Insulation is wanted for the underside of a vacuum chamber, 256 mm square with 16 mm corners and at 150 °C, one for each of 30 machines a year. It goes on from below, past fittings already in place, and the deck, with an opening 262 mm square, is then passed up over it; a steel cover is screwed on under it through sleeves, 7 mm across and 10 mm long, at (±85, ±85) from the centre. In mm from there, with y to the rear, it must pass hexagons of 12 at (4, 0), 10 at (-20, 0), 8 at (88, 0) and 16 at (55, 55), (0, -113) and (-136.5, 0), a 12 mm stud flange at (-88, 0) and a 40 mm pipe flange at (0, 106).

Ceramic fibre board bears 150 °C with ease, keeps its shape without a frame and can be laser-cut, so a flat pad with many openings costs no tooling at thirty a year. "Ceramic fibre" alone is not enough on the order, though: the usual aluminosilicate fibre gives off dust that can cause cancer, when the board is cut and whenever the pad is handled. So the board is ordered in alkaline-earth silicate fibre, which the lungs clear far sooner and which bears 150 °C just as well. It is still cut under extraction and fitted with a dust mask on.

It has the chamber's outline, 256 mm square with 16 mm corners, and so clears the deck's opening by 3 mm all round. Its 10 mm thickness matches the sleeves. The screws pull the cover against these, through 8 mm holes, and don't crush the soft board.

Round holes clear the fittings: 16 and 14 mm for the two near the centre, 14 mm for sensor and stud, and 22 mm for the hexagon at (55, 55).

Inlet and outlet get slots, 20 and 42 mm wide, that run out to the edge. Closed holes would leave strips of only 5 and 1 mm there, which would break off. The tube at the left stands outside the pad, but its hexagon reaches over the edge, so a shallow notch lets it by.

The part in build123d (millimetres):

```python
"""Lagging pad, of alkaline-earth silicate fibre board."""

import math
from build123d import *

SIDES = (-1, 1)
COUNTERBORE = {4: 8, 5: 10, 6: 11}
BOSS = 256
BOSS_R = 16
GUARD_X = -136.5
INLET_Y = -113
OUTLET_PORT_Y = 106
WALL_SENSOR_X = 88
LAGGING_T = 10
LAGGING_SCREWS = 170
LAGGING_HOLE = 14
CUTOUT_AT = (55, 55)
CUTOUT_HOLE = 22
COIL_STEM = 6
COIL_X, PROBE_X, PROBE_D = 4, -20, 3
SHEATHS = {COIL_STEM: COIL_X, PROBE_D: PROBE_X}
FEEDS = {COIL_STEM: (10, 7.5, 12), PROBE_D: (8, 5, 10)}  # by sheath: thread, mouth of the cone, hexagon
KF = {16: (30, 17.2, 20, 16), 25: (40, 26.2, 28, 24), 50: (75, 52.2, 57, 50)}  # flange, recess, tube, bore


def corners(across, along):
    return [(i * across / 2, j * along / 2) for i in SIDES for j in SIDES]


def pierce(d, places, reach=100):
    """Holes right through, along z."""
    with Locations(*places):
        Cylinder(d / 2, 2 * reach, mode=Mode.SUBTRACT)


def slab(w, h, r, zs, centre=(0, 0), mode=Mode.ADD):
    with BuildSketch(Plane.XY.offset(zs[0])) as outline:
        with Locations(centre):
            RectangleRounded(w, h, r)
    extrude(outline.sketch, zs[1] - zs[0], mode=mode)


def obround(length, width, zs, centre=(0, 0), angle=0, mode=Mode.ADD):
    with BuildSketch(Plane.XY.offset(zs[0])) as outline:
        with Locations(centre):
            SlotOverall(length, width, rotation=angle)
    extrude(outline.sketch, zs[1] - zs[0], mode=mode)


t = LAGGING_T
screw_hole = COUNTERBORE[4]

with BuildPart() as part:
    slab(BOSS, BOSS, BOSS_R, (-t, 0))
    for sheath, x in SHEATHS.items():
        pierce(FEEDS[sheath][2] + 4, [(x, 0)])
    for y, width in ((INLET_Y, 20), (OUTLET_PORT_Y, KF[25][0] + 2)):
        obround(BOSS - 2 * abs(y) + width, width, (-t, 0), (0, math.copysign(BOSS / 2, y)), 90, Mode.SUBTRACT)
    pierce(LAGGING_HOLE, [(side * WALL_SENSOR_X, 0) for side in SIDES])
    pierce(CUTOUT_HOLE, [CUTOUT_AT, (GUARD_X, 0)])
    pierce(screw_hole, corners(LAGGING_SCREWS, LAGGING_SCREWS))

result = part.part
```
